A drone's battery slides forward along a deck and must lock by itself. Two catches at the deck's rear edge hold it, and fingers release them; 200 catches a year.

Datum: the deck's top, z up; the battery's rear face when home, y aft; x from the catch's middle.
- Guide: a channel 19.6 wide and 7.7 deep, from y 0.5. It is open at the top and rear, with a floor at z -21.
- A fixed shoulder screw, 4 mm across with an 8 mm shoulder and a 7 mm head, stands at z -7.5, 4 mm to one side. It must keep the catch in.
- A spring 5 mm across stands on the floor, 4 mm to the other side. It is 20 long when shut, and gives 5.5 N there and 10 N at 14 mm.
- Pressed down, nothing may stand above the deck.
- Battery: 2.3 kg; at 3 g each catch holds 34 N rearward.
- Dust and rain get in.

The catch is a sliding bolt with 6 mm of travel. Its top stands 5.5 mm above the deck when up and 0.5 mm below it when pressed. The rear side of the head slopes at about 42 degrees, so the incoming battery pushes the bolt down. The front side is upright and cannot be pushed down by the battery's pull.

The body is 19 mm wide and 7.7 mm thick, with 0.3 mm of play on each side so that dust does not jam it. A slot 4.3 mm wide rides on the shoulder screw and sets the upper stop. The bolt's foot lands on the channel's floor as the lower one. The spring sits in a 5.5 mm blind hole, 14 mm deep. A shelf reaches 14 mm rearward for the finger.

The battery's 34 N acts about 10 mm above the screw: 350 N mm on roughly 90 mm3, taking slot and spring hole as gone, or 4 MPa. Sintered PA12 carries that easily, and slides without grease.

CAD program (FreeCAD, mm):

```python
"""Battery catch. A sprung bolt. The pack rides over its ramp, and it jumps up behind the pack's lid; a finger presses it down by the shelf.

It is drawn in its raised place, on other axes than the brief's: y points up, with the deck's top at y 23, and z points aft from
the catch's front face, which is the brief's y 0.5. So AFT in this code is up on the aircraft, and UP is aft.
"""

import FreeCAD as App
import Part
from FreeCAD import Vector

DECK_Z = 23
CATCH_Z = 15.5
CATCH_T = 7.7
CATCH_W = 19
CATCH_GAP = 0.5
CATCH_OFFSET = 4
CATCH_TRAVEL, CATCH_LEDGE, CATCH_SHOULDER = 6, 2, (4, 8)
CATCH_SPRING = (5, 0.6, 20, 27)  # 5.5 N shut, 10 N pressed down
UP = Vector(0, 0, 1)
AFT = Vector(0, 1, 0)


def outline(points):
    """A closed polygon face."""
    return Part.Face(Part.makePolygon(points + points[:1]))


def slot(x, y, length, width):
    """A round-ended slot face along y, centred on x, y."""
    r, reach = width / 2, (length - width) / 2
    low, high = y - reach, y + reach
    return Part.Face(Part.Wire([
        Part.LineSegment(Vector(x + r, low, 0), Vector(x + r, high, 0)).toShape(),
        Part.Arc(Vector(x + r, high, 0), Vector(x, high + r, 0), Vector(x - r, high, 0)).toShape(),
        Part.LineSegment(Vector(x - r, high, 0), Vector(x - r, low, 0)).toShape(),
        Part.Arc(Vector(x - r, low, 0), Vector(x, low - r, 0), Vector(x + r, low, 0)).toShape(),
    ]))


# section points are y, z; a third number on a point is its corner radius
low, knee = CATCH_LEDGE + CATCH_TRAVEL, DECK_Z - CATCH_GAP
section = [(low, 0), (knee + CATCH_TRAVEL, 0), (knee + CATCH_TRAVEL, 1), (knee, CATCH_T), (low + 3, CATCH_T, 0.5), (low + 3, CATCH_T + 14, 1), (low, CATCH_T + 14, 1)]
width = CATCH_SHOULDER[0] + 0.3

catch = outline([Vector(-CATCH_W / 2, p[0], p[1]) for p in section]).extrude(Vector(CATCH_W, 0, 0))
for y, z, *own in section:
    if own:
        corner = [e for e in catch.Edges if e.CenterOfMass.distanceToPoint(Vector(0, y, z)) < 0.001]
        catch = catch.makeFillet(own[0], corner)

shoulder_slot = slot(-CATCH_OFFSET, CATCH_Z + (CATCH_TRAVEL + 0.6) / 2, CATCH_TRAVEL + CATCH_SHOULDER[0] + 0.6, width)
catch = catch.cut(shoulder_slot.extrude(UP * CATCH_T))
spring_hole = Part.makeCylinder((CATCH_SPRING[0] + 0.5) / 2, CATCH_SPRING[2], Vector(CATCH_OFFSET, CATCH_LEDGE, CATCH_T / 2), AFT)
catch = catch.cut(spring_hole)

result = catch.removeSplitter()
Part.show(result)
```
